- Keeps a hub motor's fixed axle from turning in its aluminium fork. One plate sits on each end of the axle.
- Datum: the axle's centre, on the fork's outer face. The fork end is a 24 mm round bar milled to a blade 10 mm thick, running upward. Its flat faces are 21.8 mm wide and end 28 mm above the axle.
- Axle: M12 with two flats 10 mm apart, facing front and rear. Its nut, 18 mm across flats, clamps the plate.
- The plate may be anchored to the blade above the nut.
- Torque: 40 N m peak per wheel, reversing, shared by two plates.
- The fork's own slot has 0.3 mm of play on the flats; the plate must bear well before it does.
- Mud and water. 200 a year.

The flats are only 6.6 mm wide, so 20 N m presses on them with about 20,000 / 4.4 = 4.5 kN over 13 mm² at 4 mm thickness. That is 340 MPa on average, more than aluminium can bear. Hence wear steel of 450 HB.

The outline is laser-cut, but the slot is milled to 10.04 mm. With the reamed 5.05 mm anchor hole, the plate bears after about 0.5 degrees; the fork's slot would take 2.7.

An M5 screw anchors it 16 mm above the axle. The nut's corners reach 10.4 mm and the screw's head is 9.5 mm across, so 0.9 mm stays free between them. The screw carries 20 / 0.016 = 1,250 N, and twice that if one plate bears first.

A disc of 22 mm lies under the nut, with a 13 mm wide arm to the screw. It stands 0.1 mm past each edge of the blade's flat face, but stays 1 mm inside the 24 mm bar; the nut's corners press within the face. Zinc flake protects it without a plating bath's risk of hydrogen in hard steel.

The model, in CadQuery:

```python
"""Torque plate."""

import cadquery as cq

FORK_D = 24
AXLE_FLAT = 10
AXLE_D = 12
TORQUE_T, TORQUE_ARM, TORQUE_SLOT, TORQUE_BORE = 4, 16, (AXLE_D + 0.3, AXLE_FLAT + 0.04, 2), 5.05


def torque_slot():
    width, height, radius = TORQUE_SLOT
    return cq.Workplane("XY").rect(width, height).extrude(TORQUE_T).edges("|Z").fillet(radius)


def make_torque_plate():
    """Takes the hub motor's torque from the axle's flats to a screw. It bears after 0.5 degrees, the dropout's slot only after 2.7. x points up the blade, z out along the axle."""
    blade = cq.Workplane("XY").center(TORQUE_ARM / 2, 0).slot2D(TORQUE_ARM + 13, 13).extrude(TORQUE_T)
    bore = cq.Workplane("XY").center(TORQUE_ARM, 0).circle(TORQUE_BORE / 2).extrude(TORQUE_T)
    return (
        cq.Workplane("XY")
        .circle(FORK_D / 2 - 1)
        .extrude(TORQUE_T)
        .union(blade)
        .cut(torque_slot())
        .cut(bore)
    )


result = make_torque_plate()
```
